- Backbone of a horizontal ball-screw axis on a bench model; everything fixed on the axis is screwed to it.
- Datum: left end, middle of the width, top face.
- On top: two guide rails, 15 wide and 380 long, from x 18, at y ±30, each held by five M3 screws. Bearing blocks at x 0 to 14 and 400 to 414, each with M5 screws at y ±30. Rubber stops at x 32 and 381, y ±10, M5.
- Right end, x 447: a motor plate, two M5 screws at y ±10, 10 mm below the top.
- Below: two feet at x 143 and 303, M5 at y ±30. The top is 32 mm above the deck, and the feet need at least 10 of that.
- The moving mast weighs 4.4 kg and runs out to 66 mm past the left foot's edge. Screw thrust is 92 N.
- 150 a year.

Twenty-two screws enter the top and underside, all in four rows at y ±10 and ±30. An 80 x 20 profile with four slots on each wide face has exactly those rows, so slot nuts replace every tapped hole and each part can be slid into line before it is tightened.

The profile is 6063 extrusion, sawn to 447 mm. The only threads are two M5, 15 mm deep, in the cores at the right end, which already lie at y ±10 and mid-height.

Stiffness isn't a problem. Taking only a third of a solid bar's 53 000 mm⁴, 43 N at 66 mm past the foot bends it by 43 x 66³ / (3 x 70 000 x 17 800) = 0.003 mm. The 20 mm height leaves 12 mm for the feet.

CAD program (build123d, mm):

```python
"""Beam. Origin: left end, middle of the width and of the height, so the brief's datum, the top face, is at z = 10."""

from functools import cache
from build123d import *

CORE = {3: 2.5, 4: 3.3, 5: 4.2}
SLOT_6 = (6.2, 1.8, 11, 3.4, 6.1)
CELL = 20
CELL_R = 1.5
END_TAP = 15
BEAM_FROM = -283
BEAM_TO = 164
TRAVEL_PLATE = dict(t=10, width=60, top=61, cores=(-10, 10))
RIGHT = (1, 0, 0)
REAR = (0, 1, 0)
HANGING = (Align.CENTER, Align.CENTER, Align.MAX)
CUT = Mode.SUBTRACT


def facing(point, way, along=None):
    """A place whose z points that way."""
    return Location(Plane(origin=point, z_dir=way, x_dir=along or (REAR if way[0] else RIGHT)))


def holes(d, depth, face, *points):
    """Holes from these points, on a face that looks that way."""
    with Locations(*(facing(p, face) for p in points)):
        Cylinder(d / 2, depth, align=HANGING, mode=CUT)


def mirrored(half):
    return [*half, *((-x, y) for x, y in reversed(half))]


def t_slot(mouth, lip, wide, side, deep):
    return mirrored([(wide / 2 - deep + side, -deep), (wide / 2, -side), (wide / 2, -lip), (mouth / 2, -lip), (mouth / 2, 0)])


@cache
def series_20(cells):
    centres = [(k - (cells - 1) / 2) * CELL for k in range(cells)]
    with BuildSketch() as section:
        RectangleRounded(cells * CELL, CELL, CELL_R)
        faces = [Location((y, s * CELL / 2), 90 - 90 * s) for y in centres for s in (1, -1)]
        with Locations(*faces, *(Location((s * cells * CELL / 2, 0), -90 * s) for s in (1, -1))):
            Polygon(*t_slot(*SLOT_6), align=None, mode=CUT)
        with Locations(*((y, 0) for y in centres)):
            Circle(CORE[5] / 2, mode=CUT)
        for y in centres[1:]:
            with Locations((y - CELL / 2, 0)):
                Polygon(*mirrored([(2.7, -8.2), (2.7, -6.2), (6.1, -2.8), (6.1, 2.8), (2.7, 6.2), (2.7, 8.2)]), align=None, mode=CUT)
    return section.sketch


with BuildPart() as beam:
    extrude(Plane.YZ * series_20(4), BEAM_TO - BEAM_FROM, dir=RIGHT)
    holes(5, END_TAP, RIGHT, *((BEAM_TO - BEAM_FROM, y, 0) for y in TRAVEL_PLATE["cores"]))

result = beam.part
```
